Two serving trays, each 420 x 274 mm with 5 kg of dishes, hang between two upright sides ahead of a robot, and this is the right one. Measured from the trays' middle, with y to the rear and heights from the floor, the trays' rims rest at 924 and 1,126 mm, their turned-down edges reach x ±210, their bowls start at x ±196.5, and holes of 5.5 mm in each rim at x -203.5, y ±80 must locate the tray yet let it lift off. A steel bearer between the trays holds this part by M5 screws at y ±43, height 1,101, against its inner face at x -212; a touch switch 50 x 80 mm sits outside at y -10, height 1,087, with M3 screws 30 mm above and below and a 7 mm lead sleeve 17 mm below its centre. Food spills on it, and 200 are needed a year.

Spilled food and daily wiping call for stainless 304, polished and uncoated. One laser-cut blank of 2 mm, folded at top and bottom, gives a channel 204 mm high and 226 mm long.

The two flanges are the trays' shelves. They reach 16.5 mm in from the outer face, to x -197.5, under the rims but 1 mm short of the bowls. Four 4 mm pins, welded into drilled holes, enter the rims' 5.5 mm holes, so a tray can't slide but lifts straight off.

The lower tray hangs from the plate's ends, as an arch 190 mm wide and two small triangular windows open the middle and lighten the look. At the arch's foot only two strips of 18 x 2 mm are left. Half a laden tray, about 30 N, acts at most 9.5 mm off the sheet's middle: 285 N mm over both is 12 MPa.

Clearance holes of 5.5 and 3.4 mm take the bearer's and the switch's screws, and one of 8 mm the lead.

The model, in build123d:

```python
"""Right rack side. x = 0 is its outer face, which lies at x -214 from the trays' middle; y = 0 is the trays' middle, and z is the height from the floor.
TRAY_Y and SWITCH_Y are measured from the robot's middle."""

import math
from build123d import *

TRAY_Y = -367
TRAY_DROP = 4
TRAY_Z = (928, 1130)  # under each rim
RACK_X, RACK_L, RACK_T, RACK_FLANGE = 214, 226, 2, 16.5
ARCH_W, ARCH_H, ARCH_Z = 190, 72, 952
CORNER_WINDOW = [(97, 1034), (62, 1034), (97, 1002)]
SWITCH_Y = -377
SWITCH_Z = 1087


def up(x, y, z):
    return Location((x, y, z))


def four(x, y, y0=0):
    return [(i * x, y0 + j * y) for i in (-1, 1) for j in (-1, 1)]


def two(x, y=0):
    return [(-x, y), (x, y)]


CLEAR = {3: 3.4, 4: 4.5, 5: 5.5, 6: 6.6, 8: 9}
RACK_SCREWS = two(43, 1101)
TRAY_PINS, PIN = four(203.5, 80), (4, 10)  # each tray lies on the rack's flanges over four pins, and lifts out for washing
SWITCH_SCREWS, SWITCH_LEAD = (-30, 30), (-17, 8, 6)


def drill(places, d, depth):
    """Round holes in the part that is being built, so deep to both sides of each place."""
    with Locations(*places):
        Cylinder(d / 2, 2 * depth, mode=Mode.SUBTRACT)


def folded(corners, t, plane):
    """The section of a sheet whose middle runs through the corners; each bend has an inside radius of one thickness."""
    corners, sides = [Vector(c) for c in corners], []
    ways = [(b - a).normalized() for a, b in zip(corners, corners[1:])]
    for off in (t / 2, -t / 2):
        last, edges = corners[0] + Vector(-ways[0].Y, ways[0].X) * off, []
        for corner, a, b in zip(corners[1:], ways, ways[1:]):
            reach = 1.5 * t * math.tan(math.radians(a.get_angle(b)) / 2)
            start, end = corner - a * reach + Vector(-a.Y, a.X) * off, corner + b * reach + Vector(-b.Y, b.X) * off
            edges += [Edge.make_line(last, start), Edge.make_tangent_arc(start, a, end)]
            last = end
        sides.append([*edges, Edge.make_line(last, corners[-1] + Vector(-ways[-1].Y, ways[-1].X) * off)])
    ends = [Edge.make_line(sides[0][0] @ 0, sides[1][0] @ 0), Edge.make_line(sides[0][-1] @ 1, sides[1][-1] @ 1)]
    return plane * Face(Wire([*sides[0], *sides[1], *ends]))


side = -1

(low, high), x = (z - TRAY_DROP - RACK_T / 2 for z in TRAY_Z), -side * RACK_T / 2
with BuildPart() as plate:
    extrude(folded([(-side * RACK_FLANGE, low), (x, low), (x, high), (-side * RACK_FLANGE, high)], RACK_T, Plane.XZ), RACK_L / 2, both=True)
    with BuildSketch(Plane.YZ) as windows:
        with Locations((0, ARCH_Z)):
            Ellipse(ARCH_W / 2, ARCH_H)
            Rectangle(ARCH_W + 2, ARCH_H + 2, align=(Align.CENTER, Align.MAX), mode=Mode.SUBTRACT)
        for way in (-1, 1):
            add(Face(Wire.make_polygon([(way * y, z) for y, z in CORNER_WINDOW[::way]])))
        fillet(windows.vertices().filter_by(lambda v: abs(v.X) > 1), 2)
        with Locations(*RACK_SCREWS):
            Circle(CLEAR[5] / 2)
        with Locations(*[(SWITCH_Y - TRAY_Y, SWITCH_Z + z) for z in SWITCH_SCREWS]):
            Circle(CLEAR[3] / 2)
        with Locations((SWITCH_Y - TRAY_Y, SWITCH_Z + SWITCH_LEAD[0])):
            Circle(SWITCH_LEAD[1] / 2)
    extrude(amount=RACK_T, both=True, mode=Mode.SUBTRACT)
    drill([up(x - side * RACK_X, y, z) for x, y in TRAY_PINS for z in (low, high) if x * side > 0], PIN[0], RACK_T)

result = plate.part
```
